Please design the ring that locks a drone's detachable arm to its hull. Measure from the joint's face, positive toward the arm.

On the hull side there is a male thread, M84 × 1.5, from -7.5 to 0, and the hull's stub begins at -7.5. On the arm side there is a flange 82 mm in diameter from 0 to 3, then a smooth arm 78 mm in diameter. A key keeps the arm and its flange from turning in the hull. The ring stays on the arm when the joint is open, and slides back along it.

Full rotor thrust bends the joint with 26 N m, and the flanges stay shut only if they are pressed together with 1.4 kN. Crews tighten the ring by hand with a DIN 1810 A hook spanner, at 20 N m. It must not work loose in vibration, and it must survive grit, rain and hundreds of couplings. 1,200 a year.

Everything here is round, so I turn it from 6061 and hard anodise it, for a thread that is used in grit. It is 95 mm across and 12.5 long, and it starts 0.5 mm clear of the hull's stub.

The thread covers 7 mm of the male one. Behind it a relief of 84.5 mm clears the flange, and a lip 2.5 mm thick with a 79 mm bore pulls on the flange's back. The bore slides over the 78 mm arm. With greased threads at a friction of 0.12, 20 N m gives about 1.8 kN, above the 1.4 needed. On the lip's 380 mm² that is only 5 MPa.

Two slots, 8 mm wide and 4 deep, run right across the rim for the spanner's hook. They leave 1.25 mm of wall over the relief, the thinnest place in the ring. Between them an M3 hole takes a set screw that bears on the flange and stops the ring from turning.

The spanner sets the rim's size: DIN 1810 A spanners are made for 80 to 90 mm and for 95 to 100, and a rim of 93 would lie between. At 90 mm the slots would be only 1.5 mm deep over the same wall, so the rim is 95. The M3 hole starts from this rim, and its 5 mm screw lies 1.5 mm under it.

The part in build123d (millimetres):

```python
"""Collar. x runs out along the arm from the hull's centre, so the joint's face is at x = 322; z is up."""

from build123d import *

DOWN = (Align.CENTER, Align.CENTER, Align.MAX)
JOINT_X = 322
FLANGE_D = 82
FLANGE_T = 3
THREAD_D = 84
COLLAR_D, COLLAR_START, COLLAR_END, COLLAR_BORE = 95, 315, 327.5, 79
COLLAR_EDGE, COLLAR_GROOVE, RELIEF_D = 1.5, (2, 1), 84.5
SPANNER_ANGLES, SPANNER_SLOT = [225, 315], (8, 4)  # right across the underside, for a DIN 1810 A hook spanner for 95 to 100 mm: 20 N m on the greased thread give 1.8 kN, and full thrust needs 1.4
CROSS_ANGLES = [45, 135, 225, 315]
ARM_ROOT = JOINT_X + FLANGE_T


def cross_places(x, diameter, angles=CROSS_ANGLES):
    """Places on this diameter round the x axis, one at each angle, with z pointing outward."""
    return [Pos(x, 0, 0) * Rot(angle - 90, 0, 0) * Pos(0, 0, diameter / 2) for angle in angles]


def drills(places, diameter, depth):
    """Holes that go in at these places, against their z."""
    return [place * Solid.make_cylinder(diameter / 2, depth + 1, Plane.XY.offset(-depth)) for place in places]


def outline(points, plane=Plane.XY):
    with BuildSketch(plane) as sketch:
        with BuildLine():
            Polyline(*points, close=True)
        make_face()
    return sketch.sketch


LOCK_L = 5
LOCK_SINK = (COLLAR_D - FLANGE_D) / 2 - LOCK_L  # the set screw's outer end lies this far under the rim
LOCK_PLACE = cross_places(JOINT_X + 1.3, FLANGE_D + 2 * LOCK_L, [270])[0]  # a set screw's brass tip on the keyed flange keeps the collar from turning
COLLAR_MIDDLE = (COLLAR_START + COLLAR_END) / 2
SPANNER_PLACES = cross_places(COLLAR_MIDDLE, COLLAR_D, SPANNER_ANGLES)

thread, relief, bore = THREAD_D / 2, RELIEF_D / 2, COLLAR_BORE / 2
section = [(COLLAR_START, thread), (JOINT_X, thread), (JOINT_X, relief), (ARM_ROOT, relief), (ARM_ROOT, bore), (COLLAR_END, bore), (COLLAR_END, COLLAR_D / 2), (COLLAR_START, COLLAR_D / 2)]
with BuildPart() as collar:
    with BuildSketch() as sketch:
        add(outline(section))
        fillet(sketch.vertices().group_by(Axis.Y)[-1], COLLAR_EDGE)
        with Locations((COLLAR_MIDDLE, COLLAR_D / 2)):
            Rectangle(COLLAR_GROOVE[0], 2 * COLLAR_GROOVE[1], mode=Mode.SUBTRACT)
    revolve(axis=Axis.X)
    add(drills([LOCK_PLACE * Pos(0, 0, LOCK_SINK)], 3, LOCK_L + LOCK_SINK), mode=Mode.SUBTRACT)
    with Locations(*SPANNER_PLACES):
        Box(COLLAR_END - COLLAR_START, *SPANNER_SLOT, align=DOWN, mode=Mode.SUBTRACT)

result = collar.part
```
